A vacuum gripper for glass panes carries its suction cups in three rows of three, and this bar holds one row. From the bar's middle, the cups sit at 0 and ±600 mm, each on a spring plunger with an M24 thread, a collar in front and a nut behind. The gripper's spine offers two M10 threads at ±55 mm, in a seat 60 mm behind the plane on which the plungers' collars bear. The spine's side plates, 84 mm either side of the middle, have notches 41 mm wide for the bar. With one row of cups lost and the robot braking, each cup loads the bar with up to 400 N along its axis. Hoses and wet glass are all around, and 360 bars are needed each year.

Seat and collar plane are 60 mm apart and the notches are 41 mm wide, which is the shape of a standard 60 × 40 mm box section stood on edge. With 3 mm walls it weighs under 6 kg. It is sawn to 1,310 mm, so 55 mm remains beyond the outer cups' axes, then drilled, deburred and painted. A ribbed plastic plug shuts each end, so no hose rubs on a sawn edge.

An end cup at 400 N bends the bar with 400 × 545 = 218 N·m at the screws. The weakest section is at the middle plunger, where a 24.25 mm hole passes both narrow walls; the stress there is 45 MPa. The tip gives about half a millimetre, small beside a spring plunger's travel.

The M10 screws pass through 18 mm holes in the front wall, and their heads bear on the inside of the rear wall. So they clamp one wall only and do not squeeze the tube.

The part in build123d (millimetres):

```python
"""Crossbar."""

import math
from collections import namedtuple
from build123d import *

X, Y, Z = Vector(1, 0, 0), Vector(0, 1, 0), Vector(0, 0, 1)


def shift(on, u=0.0, v=0.0, w=0.0):
    return Plane(on.location * Pos(u, v, w))


def section_plane(axis, at):
    """Sketches across x are drawn in (y, z), across y in (x, z), across z in (x, y)."""
    return {"x": Plane.YZ.offset(at), "y": Plane.XZ.offset(-at), "z": Plane.XY.offset(at)}[axis]


def outline(points, radius=0.0):
    """A polygon through (u, v) or (u, v, corner radius)."""
    if sum(a[0] * b[1] - b[0] * a[1] for a, b in zip(points, points[1:] + points[:1])) < 0:
        points = points[::-1]
    ends = []
    for before, here, after in zip(points[-1:] + points[:-1], points, points[1:] + points[:1]):
        corner, r = Vector(here[:2]), here[2] if len(here) > 2 else radius
        back, ahead = (Vector(before[:2]) - corner).normalized(), (Vector(after[:2]) - corner).normalized()
        half = math.radians(back.get_angle(ahead)) / 2
        leg = r / math.tan(half)
        ends.append((corner + back * leg, corner + (back + ahead).normalized() * (r / math.sin(half) - r) if r else None, corner + ahead * leg))
    edges = []
    for (start, middle, end), following in zip(ends, ends[1:] + ends[:1]):
        if middle is not None:
            edges.append(Edge.make_three_point_arc(start, middle, end))
        if (following[0] - end).length > 1e-6:
            edges.append(Edge.make_line(end, following[0]))
    return Face(Wire(edges))


def rectangle(u0, u1, v0, v1, radius=0.0):
    return outline([(u0, v0), (u1, v0), (u1, v1), (u0, v1)], radius)


def pierced(sketch, *openings):
    return Face(sketch.outer_wire(), [opening.outer_wire() for opening in openings])


def slab(axis, sketch, start, end, edge=0.0, mode=Mode.ADD):
    """Extrudes a sketch along x, y or z, and rounds the edges of both ends."""
    on = section_plane(axis, start)
    solid = Solid.extrude(on * sketch, {"x": X, "y": Y, "z": Z}[axis] * (end - start))
    if edge:
        solid = solid.fillet(edge, [e for f in solid.faces().filter_by(on) for e in f.edges()])
    add(solid, mode=mode)


def lathed(points, on=Plane.XY):
    """The solid of revolution through (diameter, height) or (diameter, height, corner radius)."""
    profile = outline([(p[0] / 2, *p[1:]) for p in points])
    return Solid.revolve(Plane(on.origin, on.x_dir, -on.y_dir) * profile, 360, Axis(on.origin, on.z_dir))


CLEARANCE = {3: 3.4, 4: 4.5, 5: 5.5, 6: 6.6, 8: 9, 10: 11, 12: 13.5, 16: 17.5, 20: 22}
Drilling = namedtuple("Drilling", "on d depth tap tap_depth pitch ream", defaults=(0, 0, 0, 0))
Bolts = namedtuple("Bolts", "m length grip spots kind", defaults=("ISO4762",))  # on a joint face, with the heads grip above it


def drilled(on, spots, d, depth):
    return [Drilling(shift(on, *spot), d, depth) for spot in spots]


def clearance_for(bolts, on, beyond=1.0):
    return drilled(shift(on, w=bolts.grip), bolts.spots, CLEARANCE[bolts.m], bolts.grip + beyond)


def drill(holes):
    cutters = []
    for hole in holes:
        d = hole.ream or hole.d
        thread = [(d, -hole.tap_depth), (hole.tap, -hole.tap_depth)] if hole.tap else []
        cutters.append(lathed([(0, -hole.depth - 0.3 * hole.d), (d, -hole.depth), *thread, (hole.tap or d, 0.2), (0, 0.2)], hole.on))
    add(cutters, mode=Mode.SUBTRACT)


Tube = namedtuple("Tube", "width height wall radius start end")  # along x


def box_tube(tube):
    w, h = tube.width / 2, tube.height / 2
    slab("x", pierced(rectangle(-w, w, -h, h, tube.radius), rectangle(tube.wall - w, w - tube.wall, tube.wall - h, h - tube.wall, tube.radius - tube.wall)), tube.start - 100, tube.end + 100)


def saw_off(x, normal):
    split(bisect_by=Plane((x, 0, 0), z_dir=normal), keep=Keep.BOTTOM)


CUP_PITCH = 600
CUP_SPOTS = [(k * CUP_PITCH, 0) for k in (-1, 0, 1)]
BAR_BACK = 85
BAR_FRONT = 145
CROSSBAR = Tube(40, BAR_FRONT - BAR_BACK, 3, 4, -655, 655)
BAR_BOLTS = Bolts(10, 16, CROSSBAR.wall, [(-55, 0), (55, 0)])
BAR_SEAT = Plane.XY.offset(-CROSSBAR.height / 2)
BAR_FACE = Plane.XY.offset(CROSSBAR.height / 2)
CROSSBAR_HOLES = drilled(BAR_FACE, BAR_BOLTS.spots, 18, CROSSBAR.wall + 1) + clearance_for(BAR_BOLTS, BAR_SEAT) + drilled(BAR_FACE, CUP_SPOTS, 24.25, CROSSBAR.height + 1)

with BuildPart() as bar:
    box_tube(CROSSBAR)
    saw_off(CROSSBAR.start, -X)
    saw_off(CROSSBAR.end, X)
    drill(CROSSBAR_HOLES)

result = bar.part
```
